A spirit vial slides into the head of a combination square through an open boss, and this part closes that opening. It keeps dust out and holds the vial against its inner stop while the vial's glue sets.

Measured from the boss's end face, there is a round recess 11.5 mm across at the mouth, narrowing to 11.35 mm at its floor, 1.4 mm deep. Beyond it a 9.55 mm bore carries on, and the end of the 9.5 mm vial lies 4.5 mm deep. The part must touch the vial before anything else stops it, and finish flush with the end face. In service it carries no load beyond knocks in a tool bag. It is seen, next to black paint. 60,000 a year.

With no working load and a visible face, this is an injection moulding in black ABS, which glues well.

A flange 1.2 mm thick and 11.25 mm across fills the recess. A spigot of 9.45 mm pilots in the bore and reaches 3.3 mm to the vial: 1.2 + 3.3 = 4.5 mm. The flange's underside then hangs 0.2 mm above the recess's floor, so the spigot meets the vial first and the outer face ends flush. The radii at the spigot's root are only 0.15 mm, so the plug can go about 0.16 mm further before the outer one meets the bore's edge. A 0.35 mm radius would meet it after about 0.035 mm, and a vial or spigot 0.05 mm short would leave the vial loose.

The spigot is hollow, so that no thick core sinks the visible face, and its wall is 0.7 mm, some 60% of the flange. A 1.2 mm wall, the same as the flange, could still sink a faint ring into the face where it joins the flange: with the root radii, the plastic there would be about 1.6 mm thick, and with the 0.7 mm wall it is about 1.4 mm. Sides have 0.5° of draft.

The rim has only about 0.06 mm of room at its widest, and the spigot's end bears on the vial. A gate mark on either would spoil the fit, and one on the outer face would show, so the plug is pin-gated inside the hollow spigot, in the middle of the flange's underside, where nothing touches it and nobody sees it.

The model, in OpenSCAD:

```openscad
// Vial plug. The flange's underside is at z = 0, clear of the recess's floor; the hollow spigot pilots in the seat and bears on the vial.

$fn = 96;

HEAD_L = 102;
RECESS_D = 11.5;
SEAT_AT = 57.5;
VIAL_L = 40;
FLANGE_T = 1.2;
FLANGE_PLAY = 0.25;
SPIGOT_D = 9.45;
PLUG_WALL = 0.7;
PLUG_R = 0.35;
PLUG_DRAFT = 0.5;
ROOT_R = 0.15;  // small, so that the spigot meets the vial before its root meets the bore's edge

flange_r = (RECESS_D - FLANGE_PLAY) / 2;
spigot_r = SPIGOT_D / 2;
bore_r = spigot_r - PLUG_WALL;
spigot_l = HEAD_L - SEAT_AT - VIAL_L - FLANGE_T;
slope = tan(PLUG_DRAFT);

function unit(v) = v / norm(v);
function xy(p) = [p[0], p[1]];

// arc of radius r, tangent to both sides of the corner b between a and c
function corner_arc(a, b, c, r) =
    let (
        u = unit(a - b),
        v = unit(c - b),
        half = acos(u * v) / 2,
        centre = b + unit(u + v) * r / sin(half),
        from = b + u * r / tan(half) - centre,
        to = b + v * r / tan(half) - centre,
        start = atan2(from[1], from[0]),
        sweep = sign(cross(from, to)) * (180 - 2 * half),
        steps = $fn / 4
    )
    [for (i = [0:steps])
        let (t = start + sweep * i / steps)
        centre + r * [cos(t), sin(t)]];

// polygon of [x, y, corner radius]
module rounded_polygon(points) {
    n = len(points);
    polygon([
        for (i = [0:n - 1])
            let (p = points[i])
            each p[2] == 0
                ? [xy(p)]
                : corner_arc(xy(points[(i + n - 1) % n]), xy(p), xy(points[(i + 1) % n]), p[2])
    ]);
}

module plug() {
    // the spigot's two roots, inside and outside, are on the flange's underside
    rotate_extrude()
        rounded_polygon([
            [0, 0, 0],
            [bore_r, 0, ROOT_R],
            [bore_r + spigot_l * slope, -spigot_l, 0],
            [spigot_r - spigot_l * slope, -spigot_l, 0],
            [spigot_r, 0, ROOT_R],
            [flange_r, 0, 0],
            [flange_r - FLANGE_T * slope, FLANGE_T, PLUG_R],
            [0, FLANGE_T, 0],
        ]);
}

plug();
```
